The barrel of a robot's soldering iron holds the heater at one end and is gripped at the other. The tip runs at up to 520 °C, in flux smoke.

Heights are up from the lower end face.
- A heater tube, 9.9 mm across, reaches 23 mm up the bore, and its 5 mm cord runs on out of the top. Its 12.7 mm flange is pulled up against the lower face.
- A hand nut, M14×1 and 17 mm across, does the pulling. Its thread covers the lowest 5 mm.
- A guide arm with a 16 mm bore slides on from above and sits from 14 to 26, locked by an M4 set screw at 21.
- A holder with a 16 mm bore grips from 26.5 up to its stop at 71, with an M4 set screw at 49.
- As little heat as possible should reach the holder.
- The tip pushes up with less than 10 N.

One per machine, 300 machines a year.

Heat matters more here than force, so the barrel is stainless steel 303. It conducts about a tenth as well as aluminium, cuts freely, and is passivated against flux. Every surface is round, so one turning job makes it.

The 10 mm bore leaves 0.1 mm for the heater tube. The lower face, square to the bore, takes the nut's pull through the heater's flange.

Outside, the M14×1 thread is 6 mm long. Behind it lies a neck 12 mm across and 7 mm long, which gives the threading tool its run-out. The neck's 1 mm wall also narrows the heat's way upward: 35 mm² of metal against 122 mm² in the grip.

The grip is 15.96 mm across, so it slides 0.04 mm loose into both 16 mm bores. Its wall is 3 mm thick, which backs the two set screws. At 71 mm the barrel is as long as the distance from the heater's flange to the holder's stop.

The part in build123d (millimetres):

```python
"""Iron handle. Z points up, and the lower end face lies at z = -83."""

from functools import cache
from build123d import *

HANDLE_PROFILE = [(5, -83), (6.3, -83), (7, -82.3), (7, -77), (6, -77), (6, -70), (7.25, -70), (7.25, -67), (7.98, -67), (7.98, -12.5), (7.5, -12), (5, -12)]


def outline(points):
    return Face(Wire.make_polygon(points))


def turned(profile, mode=Mode.ADD):
    revolve(Plane.XZ * outline(profile), Axis.Z, mode=mode)


def spun(profile):
    with BuildPart() as piece:
        turned(profile)
    return piece.part


@cache
def make_iron_handle():
    return spun(HANDLE_PROFILE)


result = make_iron_handle()
```
